Children wire up a toy without solder or screws, using three of these terminals in each kit: 150,000 a year.
1. It stands in a plastic deck 2.3 mm thick, in a 4.5 mm hole with a small chamfer, pushed in from above by hand. It must stop at the right depth and not pull out when a lead is tugged.
2. It joins two leads of 26 AWG with twisted, tinned ends. Each end should be held on its own, so that one can be changed without freeing the other.
3. Current: 0.3 A in use, 1.1 A for a moment at stall, from 3 V.
4. At most 4 mm may stand out below the deck and 12 mm above it.
5. Indoor use; the contact must not rust.

A close-wound coil does everything in one piece of wire: bend it sideways, its turns open, and a tinned end slips between them. I wind it from 0.6 mm spring steel with initial tension, so the turns press together even at rest. I expect 3 to 5 N on each lead, to be tested. With 21 turns there is a separate gap for each lead.

The radius changes along the coil. The lowest turns are narrow and lead into the hole. The next are 4.6 mm across, 0.1 mm more than the hole, and grip in the deck. Above it the coil swells to 6.3 mm, a shoulder that stops it at depth. From there it tapers upward to 4.4 mm, about 9.6 mm above the deck.

Nickel plating keeps the contact surface clean. The plated wire is baked afterwards, because plating can make hard spring steel brittle.

CAD program (CadQuery, mm):

```python
"""Spring terminal. A coil with a waist that grips in the deck, a shoulder, and a cone whose turns pinch the leads."""

import math
import cadquery as cq

COIL_WIRE, COIL_LOW = 0.6, -3.3  # close wound, with 1.4 N of initial tension: two turns pinch a tinned end with 3 to 5 N
COIL = [(0, 1.7), (1.5, 2), (5, 2), (5.5, 2.15), (6, 2.4), (6.5, 2.65), (7, 2.85), (10.5, 2.75), (13, 2.6), (15.5, 2.4), (18, 2.2), (19.5, 2.05), (21, 1.9)]  # turns, radius


def polar(start, length, angle):
    return (start[0] + length * math.cos(math.radians(angle)), start[1] + length * math.sin(math.radians(angle)))


def coil_point(turns):
    """Each stretch of the coil is a plain helix of an odd number of half turns, from one radius to the next."""
    (t0, r0), (t1, r1) = next(pair for pair in zip(COIL, COIL[1:]) if turns <= pair[1][0])
    return (*polar(polar((0, 0), (r0 - r1) / 2, 360 * t0), (r0 + r1) / 2, 360 * turns), COIL_LOW + turns * COIL_WIRE)


path = cq.Workplane("XY").spline([coil_point(k / 8) for k in range(8 * COIL[-1][0] + 1)])

result = (
    cq.Workplane(cq.Plane(origin=path.val().startPoint(), normal=path.val().tangentAt(0)))
    .circle(COIL_WIRE / 2 - 0.001)  # a hair thin, so that turns which touch stay two faces
    .sweep(path, isFrenet=True)
)
```
